- Turns the push of an air cylinder into the swing of a model submarine's arm.
- Datum: its own axle, a 4.75 mm cross axle with 1.8 mm ribs, and the hull's centre plane.
- Cylinder: pushes up to 30.4 N, at the pump's highest pressure of 3 bar, on a pin 20 mm from the axle. The pin's 4.75 mm cross end enters from a plane 4 mm to starboard; the rod's eye lies beyond it.
- Pinion: 12 teeth, module 1, 20°, 7.4 mm face, centred 8 mm to port and 16 mm ahead. It must turn 158° for 95° here.
- Start: pin 56.5° above aft, with a pinion tooth 10.5° below the line of centres. The pin swings up and forward.
- Room: 12.1 mm to port, 4 mm to starboard; a wall 20.1 mm ahead, hollowed to 21.7 mm from 4.5 to 14.5 mm above the axle.
- The pinion's 4.75 mm axle crosses the whole width.
- No lubricant. One a year.

The ratio 95 to 158 calls for 20 teeth against 12, and module 1 then gives the 16 mm centres. The full torque is 30.4 x 20 = 608 N mm. I make gear and crank in one piece, so it goes straight from pin to teeth and no cross hole carries it.

The teeth see 608 / 10 = 61 N, about 26 MPa over the pinion's 7.4 mm face. Sintered PA12, with a strength of some 48 MPa, takes that, is tough and runs dry.

The crank is 7.8 mm thick with a 5 mm waist. Even at the hub its bending stress is only about 15 MPa. At full swing the waist passes the pinion's axle with 2.8 mm to spare, and the rounded end stops about 0.5 mm short of the floor of the wall's hollow.

The gear lies to port of the crank, from 3.9 to 11.7 mm. A tooth gap is placed to meet the pinion's tooth at the given start.

CAD program (FreeCAD, mm):

```python
"""Lift gear. Gear and crank in one, so that no cross hole carries the torque. The crank's waist clears the arm's axle when the arm is up. Z is to port from the hull's centre plane, and X runs from the gear's axle to the pin."""

import math
import FreeCAD as App
import Part
from FreeCAD import Vector

P = 8  # hole and stud pitch
PLAY = 0.2  # between neighbouring elements
TIP_GRIP = 0.03  # a printed cross hole grips only the tips of the axle's ribs, and its flanks have the axle's size
PRINTED_FIT = (TIP_GRIP, 0)
BEAM_W = 7.4
BEAM_T = 7.8
AXLE_D, AXLE_RIB = 4.75, 1.8
MODULE, PRESSURE_ANGLE, BACKLASH = 1, 20, 0.2
ARM_TILT = 10.5
PINION_TEETH = 12
LIFT_TEETH = 20
LIFT_FACE = 7.4
LIFT_CRANK_R = 20
LIFT_CRANK_ANGLE = 56.5
LIFT_CRANK_WAIST = 5
SIDES = (-1, 1)  # the two flanks of a tooth


def cos(degrees):
    return math.cos(math.radians(degrees))


def line(a, b):
    return Part.LineSegment(a, b).toShape()


def arc(a, b, c):
    return Part.Arc(a, b, c).toShape()


def prism(face, start, end):
    """A face in the XY plane drawn along Z from start to end."""
    return face.translated(Vector(0, 0, start)).extrude(Vector(0, 0, end - start))


def cross(tips=0, flanks=0):
    """Section of the cross axle, or of a hole that is so much tighter."""
    r, h = (AXLE_D - tips) / 2, (AXLE_RIB - flanks) / 2
    x = math.sqrt(r**2 - h**2)
    edges = []
    for dx, dy in ((1, 0), (0, 1), (-1, 0), (0, -1)):
        a, b, c, d, e = (
            Vector(u * dx - v * dy, u * dy + v * dx, 0)
            for u, v in ((x, -h), (r, 0), (x, h), (h, h), (h, x))
        )
        edges += [arc(a, b, c), line(c, d), line(d, e)]
    return Part.Face(Part.Wire(edges))


def axle_hole(length=P, fit=PRINTED_FIT):
    return prism(cross(*fit), -length / 2, length / 2)


def crank_plan(length, width, end_r):
    """Plan of the crank: a straight waist between two round ends."""
    h = width / 2
    x = math.sqrt(end_r**2 - h**2)
    a, b = Vector(x, -h, 0), Vector(length - x, -h, 0)
    c, d = Vector(length - x, h, 0), Vector(x, h, 0)
    return Part.Face(Part.Wire([
        line(a, b),
        arc(b, Vector(length + end_r, 0, 0), c),
        line(c, d),
        arc(d, Vector(-end_r, 0, 0), a),
    ]))


def half_tooth(teeth, r):
    """Half the angle, in radians, that an involute tooth takes at radius r."""
    pitch_r = MODULE * teeth / 2
    involute = lambda radius: math.tan(a := math.acos(min(pitch_r * cos(PRESSURE_ANGLE) / radius, 1))) - a
    return (math.pi * MODULE - BACKLASH) / (4 * pitch_r) + involute(pitch_r) - involute(r)


def toothed(teeth, flank, phase=0):
    """A ring of teeth from one flank's (radius, half angle) points, root first."""
    point = lambda r, a: Vector(r * math.cos(a), r * math.sin(a), 0)
    step = 2 * math.pi / teeth
    edges = []
    for k in range(teeth):
        a = math.radians(phase) + k * step
        rise, fall = [[point(r, a + side * w) for r, w in flank] for side in SIDES]
        edges += [
            line(rise[0], rise[1]),
            arc(rise[1], rise[2], rise[3]),
            line(rise[3], fall[3]),
            arc(fall[3], fall[2], fall[1]),
            line(fall[1], fall[0]),
            line(fall[0], point(flank[0][0], a + step - flank[0][1])),
        ]
    return Part.Face(Part.Wire(edges))


def spur_teeth(teeth, phase=0):
    r = MODULE * teeth / 2
    base, tip = r * cos(PRESSURE_ANGLE), r + 0.95 * MODULE
    return toothed(teeth, [(radius, half_tooth(teeth, radius)) for radius in (r - 1.25 * MODULE, base, r + 0.1, tip)], phase)


def rim_bore(teeth):
    return MODULE * (teeth / 2 - 2.4)


gap = 180 + ARM_TILT * PINION_TEETH / LIFT_TEETH - LIFT_CRANK_ANGLE
back, face = BEAM_T / 2, P + LIFT_FACE / 2

crank = prism(crank_plan(LIFT_CRANK_R, LIFT_CRANK_WAIST, BEAM_W / 2), -back, back)
gear = prism(spur_teeth(LIFT_TEETH, gap + 180 / LIFT_TEETH), back, face)
p = crank.fuse(gear).removeSplitter()
p = p.cut(Part.makeCylinder(rim_bore(LIFT_TEETH), P, Vector(0, 0, back + 2)))
p = p.fuse(Part.makeCylinder(BEAM_W / 2, P, Vector(0, 0, back))).removeSplitter()
p = p.cut(axle_hole(2 * P + PLAY).translated(Vector(0, 0, back)))
p = p.cut(axle_hole().translated(Vector(LIFT_CRANK_R, 0, 0)))

result = p.removeSplitter()
Part.show(result)
```
